Design the rotating top of a motorised azimuth stage. Datum: the spindle's upper face.

- Spindle: 96 mm spigot 2.5 mm high, four M6 threads on a 106 mm circle, 90 mm bore for cables. Eight M4 screw heads, 7 mm across, stand 4 mm above its upper face on a 131 mm circle.
- The fixed housing's top is at 16.5 mm, with a 186 mm opening. The gap above it is the only dirt guard.
- A yoke plate sits on top. The uprights on its ends, level with its underside, swing over the motor, whose top is at 17.5 mm. The plate fastens with eight M6 screws at (±50, ±25) and (±25, ±50) mm, and two 4 mm dowels at x = ±65.
- Users also want spare M6 threads on a 25 mm grid.
- The angle is read by eye to 1° at the rim, against a fixed mark beside it.
- Torque 65 N m at stall; weight above about 150 N.
- 40 a year.

The table is a turned 6061 disc, 200 mm across, on a 122 mm hub. Its rim runs 0.5 mm above the housing, a narrow gap against dust. The top is at 36.5 mm, so the yoke passes 19 mm above the motor.

A 96 mm recess centres the table on the spindle. The four M6 heads are sunk 24 mm, well below the yoke plate, and leave a 12.5 mm grip for 20 mm screws.

The yoke's threads lie over the hub, where there is depth for 13.5 mm of thread. Outside the hub an underside groove 7 mm deep saves about 0.28 kg and leaves 12.5 mm. The spare grid threads there are therefore 6 mm deep in 9 mm holes.

The rim carries 360 engraved ticks, every fifth one longer. Ticks alone would mark no zero, and only a change of angle could be counted off. Numerals 5 mm high therefore stand every 10°, from 0 to 350, above the long ticks, where 11.7 mm of the rim is free. The widest take about 12 mm of the 17.5 mm from one to the next. Their floors are flat and 0.4 mm deep in the middle, which leaves 0.2 mm at the ends of the widest. The numbers rise clockwise, seen from above, so the reading grows as the table turns anticlockwise. The four screws let the table go on in four ways; the right one has 0 at the mark, on the motor's side, when the stage is at home. The mounting face is 190 mm across and raised 1 mm above the rim.

CAD program (CadQuery, mm):

```python
"""Azimuth table. Z = 0 is the housing's underside, 38.5 mm below the spindle's upper face."""

import math
import cadquery as cq

EDGE = 0.8  # chamfer on outer edges
LEAD_IN = 0.5  # chamfer on seats and spigots
PITCH, CORE, CLEAR, COUNTERBORE = 1, 5, 6.6, 11  # M6: ISO 261, ISO 273, DIN 974
DOWEL_D = 4
DOWEL_HOLE = 6.2
TABLE_GAP, TABLE_STEP = 0.5, 1
RECESS_H = 3
TICK_DEPTH = 0.25
TICK_SHORT = 3.5
TICK_LONG = 6
NUMERAL_STEP, NUMERAL_SIZE = 10, 7  # degrees, and the type size that gives figures 5 mm high
NUMERAL_RISE, NUMERAL_DEPTH = 4, 0.4  # from the long ticks' ends to the numerals' middle, and down to their flat floors

height = 55
table_d, face_d, top, bore, ticks = 200, 190, 75, 90, 360
grid = 25  # of the table's M6 holes; twelve of the spare ones stand at half steps
hub_d, spigot_d, relief_d, relief_hub, relief_h = 122, 96, 186, 126, 7
table_screw, table_pcd, table_start, table_sink = 6, 106, 0, 24
flange_t = 6
face = 10
worm_z = 27.5

wheel_top = worm_z + face / 2
flange_top = wheel_top + flange_t
rim_z = height + TABLE_GAP
YOKE_DOWELS = 130


def polar(r, angle):
    return r * math.cos(math.radians(angle)), r * math.sin(math.radians(angle))


def all_round(points):
    """The points, repeated every quarter turn."""
    return [(x * c - y * n, x * n + y * c) for c, n in ((1, 0), (0, 1), (-1, 0), (0, -1)) for x, y in points]


def half_section(outline):
    """The (radius, z) corners of a turned outline, with its chamfers cut."""
    points, section = [cq.Vector(p[0] / 2, p[1]) for p in outline], []
    for k, here in enumerate(points):
        beside = (points[k - 1], points[(k + 1) % len(points)])
        section += [here + (other - here).normalized() * outline[k][2] for other in beside] if len(outline[k]) == 3 else [here]
    return [(p.x, p.y) for p in section]


recess, step = flange_top + RECESS_H, top - TABLE_STEP
table_outline = [
    (bore, recess, 0.3), (spigot_d, recess), (spigot_d, flange_top, LEAD_IN), (hub_d, flange_top, 0.3), (hub_d, rim_z),
    (table_d, rim_z, 0.3), (table_d, step, EDGE), (face_d, step), (face_d, top, LEAD_IN), (bore, top, LEAD_IN)]

table = cq.Workplane("XZ").polyline(half_section(table_outline)).close().revolve()

relief = cq.Workplane(origin=(0, 0, rim_z)).circle(relief_d / 2).circle(relief_hub / 2).extrude(relief_h)
table = table.cut(relief)

yoke_ring = all_round([(2 * grid, -grid), (2 * grid, grid)])
mounting_grid = all_round([(i * grid, j * grid) for i, j in ((3, -1), (3, 0), (3, 1), (2, 1.5), (1.5, 1.5), (2, 2), (1.5, 2))])
yoke_dowels = [(YOKE_DOWELS / 2, 0), (-YOKE_DOWELS / 2, 0)]

# Blind holes are drilled three pitches deeper than their thread.
table = (
    table.copyWorkplane(cq.Workplane(origin=(0, 0, top)))
    .polarArray(table_pcd / 2, table_start, 360, 4).cboreHole(CLEAR, COUNTERBORE, table_sink)
    .pushPoints(yoke_ring).hole(CORE, 13.5 + 3 * PITCH)
    .pushPoints(yoke_ring).hole(table_screw, 13.5)
    .pushPoints(mounting_grid).hole(CORE, 6 + 3 * PITCH)
    .pushPoints(mounting_grid).hole(table_screw, 6)
    .pushPoints(yoke_dowels).hole(DOWEL_D, DOWEL_HOLE)
    .pushPoints(yoke_dowels).hole(DOWEL_D - 0.2, DOWEL_HOLE + 1)
)

# Every fifth tick is a long one
for k in range(5):
    marks = (
        cq.Workplane(origin=(0, 0, rim_z))
        .polarArray(table_d / 2, k * 360 / ticks, 360, ticks // 5)
        .polygon(4, 2 * TICK_DEPTH)
        .extrude(TICK_SHORT if k else TICK_LONG)
    )
    table = table.cut(marks)

numerals = []
for number in range(0, 360, NUMERAL_STEP):
    way = -90 - number  # 0 faces the fixed mark at -Y; the reading grows as the table turns anticlockwise
    plane = cq.Plane(
        origin=(*polar(table_d / 2 - NUMERAL_DEPTH, way), rim_z + TICK_LONG + NUMERAL_RISE),
        xDir=(*polar(1, way + 90), 0),
        normal=(*polar(1, way), 0),
    )
    digits = cq.Workplane("XY").text(str(number), NUMERAL_SIZE, 1, combine=False).solids().vals()
    figures = cq.Compound.makeCompound(digits)
    middle = figures.BoundingBox().center
    numerals.append(figures.translate(cq.Vector(-middle.x, -middle.y, 0)).moved(cq.Location(plane)))
table = table.cut(cq.Workplane(obj=cq.Compound.makeCompound(numerals)))  # all the numerals, from their floors out through the rim

result = table
```
